- Clamps and covers the last reducer of a robot's wrist, round the turning tool flange.
- Datum: z = 0 is the wrist housing's face, 106 across, with twelve M3 threads, 8.5 deep, on an 84 circle.
- The reducer's flange lies on it: 95 across, 8 thick, with matching holes. Its body is 74 across up to z = 15.
- The tool flange turns above: 74 across from z = 17 to 26. The tool's face is at z = 33.
- To zero the axis, a 4 mm pin drops into a half-round notch in the tool flange, 37.25 from the centre and, at zero, midway between two of the M3 threads, with its floor at z = 20. The fixed side needs its half.
- Load: 15 kg, centred 280 out from the datum.
- Sparks and dust. 300 a year.

The cap is a ring round a turning flange, so I turn it from 6061 in two chuckings and drill it on the mill.

A 95.1 counterbore fits over the reducer's flange. The skirt stops 0.4 short of the housing, so the screws press on the flange and nowhere else. Above it the bore is 75, which leaves the turning flange a gap of 0.5 that keeps most of the spatter out. The outside follows the housing's 106 and slopes inward to the top at z = 24.

The load tips the joint with 15 × 9.81 × 0.28 = 41 N m. On twelve screws that is 4 × 41 / (12 × 0.084) = 163 N for the worst one. M3 × 20 screws sit in 6.5 sinks with 5 mm of metal under their heads, and reach 7 mm into the housing. A notch, 4 deep, takes the setting pin.

CAD program (OpenSCAD, mm):

```openscad
// Nose cap. The housing's face, z = 0 in the brief, lies at z = 107 here.

$fn = 96;
eps = 0.01;

CLEAR_3 = 3.4;
GAUGE_PIN = 4;
WAVE_20_FLANGE = 95;
WAVE_20_THICK = 8;
WAVE_20_CIRCLE = 84;
WAVE_SCREWS = 12;
TWIST_SEAT = 107;
TWIST_GAUGE_AT = [37.25, 15];  // radius, angle
NOSE_RADIUS = 53;

CAP_SEAT = TWIST_SEAT + WAVE_20_THICK;
CAP_TOP = 131;
CAP_SINK = 120;
CAP_FOOT = TWIST_SEAT + 0.4;
CAP_BORE = 37.5;  // radius
CAP_RECESS = WAVE_20_FLANGE / 2 + 0.05;  // radius
CHAMFER = 0.5;
SINK = 6.5;

CAP_PROFILE = [
    [CAP_RECESS, CAP_FOOT + CHAMFER],
    [CAP_RECESS + CHAMFER, CAP_FOOT],
    [NOSE_RADIUS - CHAMFER, CAP_FOOT],
    [NOSE_RADIUS, CAP_FOOT + CHAMFER],
    [NOSE_RADIUS, 121],
    [50, 127],
    [45.5, CAP_TOP],
    [CAP_BORE + CHAMFER, CAP_TOP],
    [CAP_BORE, CAP_TOP - CHAMFER],
    [CAP_BORE, CAP_SEAT],
    [CAP_RECESS, CAP_SEAT]
];


module polar(radius, angle) {
    rotate([0, 0, angle])
        translate([radius, 0, 0])
            children();
}

module ring(diameter, count, start = 0) {
    for (k = [0 : count - 1])
        polar(diameter / 2, start + 360 * k / count)
            children();
}

module screw_hole() {
    // sink for the head
    translate([0, 0, CAP_SINK])
        cylinder(d = SINK, h = CAP_TOP - CAP_SINK + eps);
    // clearance hole
    translate([0, 0, CAP_SEAT - eps])
        cylinder(d = CLEAR_3, h = CAP_SINK - CAP_SEAT + 2 * eps);
}

module notch() {
    translate([0, 0, CAP_TOP - 4])
        cylinder(d = GAUGE_PIN, h = 4 + eps);
}

module cap() {
    difference() {
        rotate_extrude($fn = 360)
            polygon(CAP_PROFILE);
        ring(WAVE_20_CIRCLE, WAVE_SCREWS)
            screw_hole();
        polar(TWIST_GAUGE_AT[0], TWIST_GAUGE_AT[1])
            notch();
    }
}

cap();
```
